Rear wall of a fertilizer hopper holding 100 kg, please. Measure from the axis of the auger that lies crosswise under it.

The auger's trough has upright outer walls 51 mm before and behind the axis, ending 60 mm above it. Three M6 threads sit in the rear one, 38 mm up, in the middle and 150 mm to each side. Hood plates stand 196 mm to each side there. The mouth is at height 409, 920 wide and 475 front to back. The two end walls are 2 mm sheet with outer faces 460 mm from the middle, and they slope inward below height 259, down to the hood plates at height 64. A grid rests inside at height 170.

Granules must run down to the auger unaided. They are corrosive, people lean on the rim, and sacks get dropped on it. 300 a year.

The wall joins a wide mouth to a narrow trough, and one folded sheet does that with three bends. From the bottom: a 42 mm neck that laps outside the trough, a slope, an upright part from height 259, and a 20 mm rim turned inward. The slope is about 47 degrees, steep enough for dry granules.

I use 2 mm S235. Fertilizer eats it bare, so the hopper is painted inside and out once it is welded. Granules scour paint, so it must be washed out after work and touched up where steel shows. The rim and the bends stiffen it, and the rim takes the leaning and the sacks. Laser-cutting suits the outline, because the slope's edges are trimmed to meet the end walls' slopes corner to corner. The upright part is 918 wide, so it laps half of each end wall's edge and leaves an open corner for the weld.

The neck is 0.3 mm short of the hood plates on each side and has three 6.6 mm holes for the trough's threads. Cut edges that hands meet are broken 0.3 mm.

CAD program (CadQuery, mm):

```python
"""Hopper rear. z = 0 lies 140 mm above the auger's axis, and -y points to the rear."""

import math
import cadquery as cq

CLEAR = {5: 5.5, 6: 6.6, 8: 9, 10: 11, 12: 13.5, 16: 17.5, 20: 22}  # ISO 273 clearance holes
EDGE_BREAK = 0.3  # brushed onto the cut edges of the panels, before they are bent and painted
BEND_RELIEF = 10  # the longest edge of a notch at a bend's end
HOPPER_HALF, MOUTH_Y, MOUTH_Z, HOPPER_BAND, HOPPER_T, RIM = 460, (136, 611), 269, 150, 2, 20
HOOD_HALF = 200
HOOD_T = 4
TROUGH_R = 48
TROUGH_TOP = -80
TROUGH_T = 3
THROAT_BOLTS = (-150, 0, 150)
THROAT_Z = -102
NECK = 42

HOOD_IN, TROUGH_OUT = HOOD_HALF - HOOD_T, TROUGH_R + TROUGH_T
BAND_Z, THROAT_TOP = MOUTH_Z - HOPPER_BAND, TROUGH_TOP + 4
MOUTH_HALF = (MOUTH_Y[1] - MOUTH_Y[0]) / 2

# The long walls lap half over the ends' edges, and the slopes meet corner to corner.
lap = HOPPER_T / 2
knee, low, edge = (HOPPER_T - MOUTH_HALF, BAND_Z), (-TROUGH_OUT, THROAT_TOP), HOPPER_HALF - HOPPER_T
run = math.dist(knee, low)
rim_y = RIM - MOUTH_HALF

# The section of the bent sheet, in (y, z)
lean = math.atan2(low[0] - knee[0], knee[1] - low[1])
drop = HOPPER_T * math.tan(lean / 2)
near = [
    (low[0], THROAT_TOP - NECK),
    low,
    knee,
    (knee[0], MOUTH_Z - HOPPER_T),
    (rim_y, MOUTH_Z - HOPPER_T),
]
far = [
    (low[0] - HOPPER_T, THROAT_TOP - NECK),
    (low[0] - HOPPER_T, low[1] - drop),
    (-MOUTH_HALF, BAND_Z - drop),
    (-MOUTH_HALF, MOUTH_Z),
    (rim_y, MOUTH_Z),
]
wall = cq.Workplane("YZ").polyline(near + far[::-1]).close().extrude(edge + lap, both=True)

inside, outside = (far[1], near[2], near[3]), (near[1], far[2], far[3])
for corners, radius in ((inside, HOPPER_T), (outside, 2 * HOPPER_T)):
    for y, z in corners:
        wall = wall.edges(cq.selectors.NearestToPointSelector((0, y, z))).fillet(radius)

# The sloping sides, cut square to the slope
flare, side = (edge - HOOD_IN) / run, HOOD_IN - 0.3
slope = cq.Plane(origin=(0, *low), xDir=(1, 0, 0), normal=(0, BAND_Z - THROAT_TOP, low[0] - knee[0]))
hip = (
    cq.Workplane(slope)
    .polyline([
        (side, 60),
        (side, -2),
        (side + 2 * flare, -2),
        (edge - 3, (side + 3 - edge) / flare),
        (HOPPER_HALF, 2 - run),
        (HOPPER_HALF, 60),
    ])
    .close()
    .extrude(50, both=True)
)

# Notches at the bends' ends, and the rim's mitre
notch = HOPPER_HALF - edge + 3
knee_notch = (
    cq.Workplane("XY")
    .box(notch, 13, 11, centered=False)
    .translate((edge - 3, -MOUTH_HALF - 1, BAND_Z - 9))
)
rim_notch = (
    cq.Workplane("XY")
    .box(notch, RIM + 10, 2 * HOPPER_T + 1, centered=False)
    .translate((edge - 3, -MOUTH_HALF - 5, MOUTH_Z - 2 * HOPPER_T))
)
mitre = (
    cq.Workplane("XY", origin=(0, 0, MOUTH_Z - 3))
    .polyline([(edge - 3, 4 - MOUTH_HALF), (HOPPER_HALF - RIM - 1, rim_y), (HOPPER_HALF, rim_y)])
    .close()
    .extrude(4)
)
for tool in (hip, knee_notch, rim_notch, mitre):
    wall = wall.cut(tool).cut(tool.mirror("YZ"))

bolts = (
    cq.Workplane("XZ")
    .pushPoints([(x, THROAT_Z) for x in THROAT_BOLTS])
    .circle(CLEAR[6] / 2)
    .extrude(100)
)
wall = wall.cut(bolts)


def is_outline(e):
    """The long cut edges; screw holes, bend reliefs and the bends' own lines stay as they are."""
    if e.geomType() != "LINE" or e.Length() <= BEND_RELIEF:
        return False
    along_x = abs(e.endPoint().x - e.startPoint().x) > e.Length() - 1e-4
    c = e.Center()
    return not along_x or abs(c.z - (THROAT_TOP - NECK)) < 0.01 or abs(c.y - rim_y) < 0.01


result = wall.edges().filter(is_outline).chamfer(EDGE_BREAK)
```
